This piece finishes the left end of a sideboard's top, which is 30 mm thick and 470 mm deep. Sizes are from the top's front left corner.

- The front edge piece is 60 mm wide, rounded 12 mm above and below, and meets this one at 45 degrees. Its mitre has two 10 mm dowels at mid-thickness, 28 and 46 mm in from the outer edge.
- The main slab starts 60 mm from the left end. It swells and shrinks 3 mm front to back, and must stay free.
- The case's end rail lies below, 35 to 75 mm from the left end, with its grain front to back. It has 10 mm dowels standing 20 mm proud, 48 mm from the left end and 132.5 and 372.5 mm from the front.
- People lift the sideboard here: 500 N up at the outer edge.
- Heated rooms; hands and sleeves rub along it.
- 200 a year.

The slab moves and the end rail doesn't, so this piece has to belong to the rail. I make it of teak with the grain front to back, like the rail's. The two can then be glued and dowelled without straining each other, and the slab's end only butts against it, unglued.

It is 60 mm wide, which fills the space up to the slab and puts 25 mm of it on the rail. Lifting with 500 N at the edge pries about the inner corner, 60 mm away, while the dowels sit 12 mm from it. That is 2,500 N on two dowels. Each has about 630 mm² of glued surface, so the glue sees 2 MPa.

The dowel holes are 21 mm deep and leave 9 mm of wood above. The front end is mitred and drilled square to the mitre for its two dowels. The outer edge is routed to 12 mm from both faces, to run on from the front piece. The finish is oil.

The model, in CadQuery:

```python
"""Left top end."""

import math

import cadquery as cq

TOP_D, TOP_T, TOP_R, LIPPING = 470, 30, 12, 60
OVERHANG = 45  # of top and plinth, in front of the case
MITRE_DOWELS = (28, 46)  # from the outer edge
TOP_DOWEL_IN, TOP_DOWELS = 48, (-120, 120)  # from the top's end, and along an end rail
CASE_D = 415
GLUE_FIT = 0.1
DOWEL_D = 10
DOWEL_DEPTH = 21


def mitre(body):
    """Cuts the end at x = 0 to 45 degrees; the tip lies at y = 0."""
    waste = (
        cq.Workplane("XY")
        .polyline([(0, 0), (LIPPING, LIPPING), (0, LIPPING)])
        .close()
        .extrude(TOP_T)
    )
    return body.cut(waste)


def lipping(length):
    """Lies along x, its rounded edge at y = 0."""
    body = (
        cq.Workplane("XY")
        .box(length, LIPPING, TOP_T, centered=False)
        .edges("|X")
        .edges("<Y")
        .fillet(TOP_R)
    )
    mitre_face = cq.Plane(origin=(0, 0, TOP_T / 2), xDir=(1, 1, 0), normal=(-1, 1, 0))
    dowel_holes = (
        cq.Workplane(mitre_face)
        .pushPoints([(y * math.sqrt(2), 0) for y in MITRE_DOWELS])
        .circle((DOWEL_D + GLUE_FIT) / 2)
        .extrude(-DOWEL_DEPTH)
    )
    return mitre(body).cut(dowel_holes)


def make_right_top_end():
    """Its grain runs with that of the end rail, which it is dowelled to."""
    dowel_holes = (
        cq.Workplane("XY")
        .pushPoints([(OVERHANG + CASE_D / 2 + y, TOP_DOWEL_IN) for y in TOP_DOWELS])
        .circle((DOWEL_D + GLUE_FIT) / 2)
        .extrude(DOWEL_DEPTH)
    )
    return lipping(TOP_D).cut(dowel_holes)


result = make_right_top_end().mirror("YZ")
```
